To cup its palm, a robot's right hand folds along a slanting hinge. The folding part carries the ring and little fingers. Datum: the hinge's upper end; x points to the thumb, z up the hand, which is 16 mm thick.

- The hinge is a 3 mm pin, slanting 35° from the hand's length toward the thumb, in a palm recess 36.6 mm long. The palm's edge lies 8.4 mm from it. The fold is 15°, from a stop with the palm flat.
- Ring knuckle: x 19.4, z −65.4 mm; finger fork 17 mm wide, gap 10.4.
- Little knuckle: x −1.6, z −51.4 mm, splayed 3° outward; fork 15 mm wide, gap 8.4.
- Both pins are 3 mm. Each fork's floor lies 8.4 mm from its pin, and the finger's two lines enter there, 4.4 mm to the palm's side of the pin and 5.6 mm behind it.
- With the wing folded, the curled fingers must lie beside the middle finger, which is 17 mm wide and has its knuckle at x 40.4, z −75.4 mm.
- Four lines of 0.8 mm cross the hinge 18 mm along it, each pulling up to 106 N.
- Two a year.

Folding the wing would carry the curled fingers into the middle one. Both knuckles are therefore rolled 8° about the fingers' length, so that they curl outward by that much.

The wing is an ABS print, 16 mm thick and laid flat. The corners of the rolled knuckles stand 1.1 mm out of both faces, so it is printed on supports. Its hinge is a barrel 36 mm long with a 3.2 mm hole, which leaves 0.3 mm at each end of the recess. A nose on the back half reaches to the palm's edge and stops the wing when the hand is flat.

The lines cross the barrel through a 10 mm wide way, which then forks into a channel for each finger. The ring finger's channel breaks out of the wing's edge below the barrel and lies open for 17 mm, so its lines run bare between wing and palm there. Where they turn out of the way into this channel, the corner is rounded to a radius of 4 mm: taut from the wrist across the hollow palm, they bend by some 40° round it and press on it with 73 N at full pull. Over a sharp corner they would saw into the ABS; the round spreads the press over 2.8 mm of each line. Wide channels let the lines shift as the wing folds. Only the last stretch to each knuckle is a pair of 2 mm tunnels. The tongues are 9.8 and 7.8 mm wide, 0.3 mm clear of the forks on each side.

CAD program (build123d, mm):

```python
"""Right palm wing. Origin: on the wrist's bolt, with x and z as in the brief; the brief's datum, the hinge's upper end, lies at x -30.4, z -48.6.
It is drawn as a left wing, whose palm faces -y, and mirrored at the end."""

import math
from build123d import *

HAND_T = 16
PIN_D = 3
KNUCKLE_GAP = HAND_T / 2 + 0.4
CHANNEL_H = 11  # the wide ways reach half of this from the hand's middle plane toward the palm
LINE_Y = (-4.4, 5.6)
TUNNEL_D = 2
DRUM_R = 5.6
GROOVE = 2.4
MOUTH = 4.2
NOSE_FROM = 2  # behind this y a tongue is square, and butts on the next phalanx when the joint is straight
DIGITS = {"index": (30, -120, 2, "Finger"), "middle": (10, -124, 0, "Finger"), "ring": (-11, -114, 0, "Finger"), "little": (-32, -100, -3, "Little")}
PHALANGES = {"Finger": (17, 36, 25, 27), "Little": (15, 28, 21, 23), "Thumb": (20, 38, 30)}  # width, lengths
WING_FROM, WING_ANGLE, WING_BARREL = (-35, -42), 35, (8, 44)
WING_ROLL = 8  # ring and little finger curl so far outward, and so come to lie beside the middle finger when the wing cups


def block(x, y, z, mode=Mode.ADD):
    """A box between two values each of x, y and z; one value stands for plus and minus."""
    spans = [sorted(v) if isinstance(v, tuple) else (-v, v) for v in (x, y, z)]
    add(Solid.make_box(*(b - a for a, b in spans), Plane(origin=[a for a, _ in spans])), mode=mode)


def rods(d, starts, way, length):
    return [Solid.make_cylinder(d / 2, length, Plane(origin=start, z_dir=way)) for start in starts]


def boss(d, starts, way, length, lead=0):
    """Round bosses from each start along the way; `lead` chamfers their ends."""
    add([r.chamfer(lead, None, [r.edges().filter_by(GeomType.CIRCLE).sort_by(Axis((0, 0, 0), way))[-1]]) if lead else r for r in rods(d, starts, way, length)])


def bore(d, starts, way, depth, lead=0):
    """Holes from each start along the way; `lead` chamfers their mouths."""
    add(rods(d, starts, way, depth), mode=Mode.SUBTRACT)
    if lead:
        add([Solid.make_cone(d / 2 + lead, d / 2, lead, Plane(origin=start, z_dir=way)) for start in starts], mode=Mode.SUBTRACT)


def layer(face, axis, low, high):
    """A prism between two values along an axis. The face is drawn in (y, z) for x, (x, z) for y, and (x, y) for z."""
    face = Face(Wire.make_polygon(face)) if isinstance(face, list) else face
    plane, way = {"x": (Plane.YZ.offset(low), (1, 0, 0)), "y": (Plane.XZ.offset(-low), (0, 1, 0)), "z": (Plane.XY.offset(low), (0, 0, 1))}[axis]
    return [Solid.extrude(plane * f, Vector(way) * (high - low)) for f in face.faces()]


def slab(face, axis, low, high, mode=Mode.ADD):
    add(layer(face, axis, low, high), mode=mode)


def tongue_half(wide):
    return wide / 2 - 3.6


def line_groove(at):
    """The groove round a knuckle's drum, whose pin lies along x; both tunnels end in its floor."""
    with BuildSketch(Plane.YZ) as groove:
        with Locations((0, MOUTH)):
            Rectangle(2 * HAND_T, HAND_T, align=(Align.CENTER, Align.MAX))
        Circle(DRUM_R, mode=Mode.SUBTRACT)
        with Locations((LINE_Y[0] + TUNNEL_D / 2 + 0.1, MOUTH)):
            Rectangle(DRUM_R, HAND_T, align=Align.MAX)
    add([at * cut for cut in layer(groove.sketch_local, "x", -GROOVE / 2, GROOVE / 2)], mode=Mode.SUBTRACT)


def knuckle_cuts(wide, at, tunnels):
    """What leaves a tongue for the next phalanx's fork, with its drum, and the lines' tunnels up to a height."""
    tongue = tongue_half(wide)
    sides = [Solid.make_box(wide / 2 + 1 - tongue, 24, 2 * KNUCKLE_GAP + 2, Plane(origin=(x, -12, -KNUCKLE_GAP - 2))) for x in (-wide / 2 - 1, tongue)]
    holes = [*rods(PIN_D + 0.2, [(-tongue, 0, 0)], (1, 0, 0), 2 * tongue), *rods(TUNNEL_D, [(0, y, MOUTH) for y in LINE_Y], (0, 0, 1), tunnels - MOUTH)]
    add([at * cut for cut in (*sides, *holes)], mode=Mode.SUBTRACT)
    line_groove(at)


def knuckle(wide, at, tunnels):
    """A root for a digit on the palm, its wing or the thumb's base."""
    r = HAND_T / 2
    add([at * Solid.make_box(wide, HAND_T, 14, Plane(origin=(-wide / 2, -r, 0))), at * rods(HAND_T, [(-wide / 2, 0, 0)], (1, 0, 0), wide)[0],
         at * Solid.make_box(wide, r - NOSE_FROM, KNUCKLE_GAP, Plane(origin=(-wide / 2, NOSE_FROM, -KNUCKLE_GAP)))])
    knuckle_cuts(wide, at, tunnels)


def digit_at(name):
    x, z, spread, _ = DIGITS[name]
    return Location((x, 0, z), (0, -spread, -WING_ROLL * (name in ("ring", "little"))))


def wing_point(along, out):
    """x and z of a point along the wing's hinge, and out from it into the wing."""
    s, c = math.sin(math.radians(WING_ANGLE)), math.cos(math.radians(WING_ANGLE))
    return WING_FROM[0] + along * s - out * c, WING_FROM[1] - along * c - out * s


def wing_way():
    return math.sin(math.radians(WING_ANGLE)), 0, -math.cos(math.radians(WING_ANGLE))


def in_hand(point, y=0):
    return point[0], y, point[1]


def tunnel(a, b, wide):
    """A way for lines between two points of the hand's middle plane."""
    across = Vector(b[1] - a[1], a[0] - b[0]).normalized() * (wide / 2)
    slab([Vector(a) + across, Vector(b) + across, Vector(b) - across, Vector(a) - across], "y", -CHANNEL_H / 2, LINE_Y[1] + TUNNEL_D / 2 + 0.1, Mode.SUBTRACT)


def make_palm_wing():
    """It carries the ring and little fingers, and cups the palm."""
    r, (start, end) = HAND_T / 2, WING_BARREL
    ring, little = DIGITS["ring"], DIGITS["little"]
    with BuildPart() as part:
        slab([wing_point(start, 0), wing_point(end, 0), wing_point(end, 10.5), (-2.5, -102), (-2.5, ring[1] + 12), (-21, ring[1] + 12), (-23, little[1] + 12), (-39, little[1] + 12), wing_point(start, 11)], "y", -r, r)
        boss(HAND_T - 0.02, [in_hand(wing_point(start, 0))], wing_way(), end - start)
        slab([wing_point(33, 0), wing_point(end, 0), wing_point(end, -KNUCKLE_GAP), wing_point(33, -KNUCKLE_GAP)], "y", NOSE_FROM, r)
        for name in ("ring", "little"):
            knuckle(PHALANGES[DIGITS[name][3]][0], digit_at(name), 19)
            tunnel(wing_point(26, 7), (DIGITS[name][0] + 1, DIGITS[name][1] + 15), 7)
        tunnel(wing_point(26, -9), wing_point(26, 10), 10)
        fillet(part.edges().filter_by(Axis.Y).sort_by_distance(in_hand(wing_point(31, 4.2)))[0], 4)  # the ring finger's taut lines bend round this corner
        slab([wing_point(21, -9), wing_point(31, -9), wing_point(31, -3), wing_point(21, -3)], "y", -r, r, Mode.SUBTRACT)
        bore(PIN_D + 0.2, [in_hand(wing_point(start, 0))], wing_way(), end - start)
        block(50, HAND_T, (wing_point(start, -4)[1], 0), Mode.SUBTRACT)
    return part.part


part = make_palm_wing()

result = mirror(part, about=Plane.XZ)
```
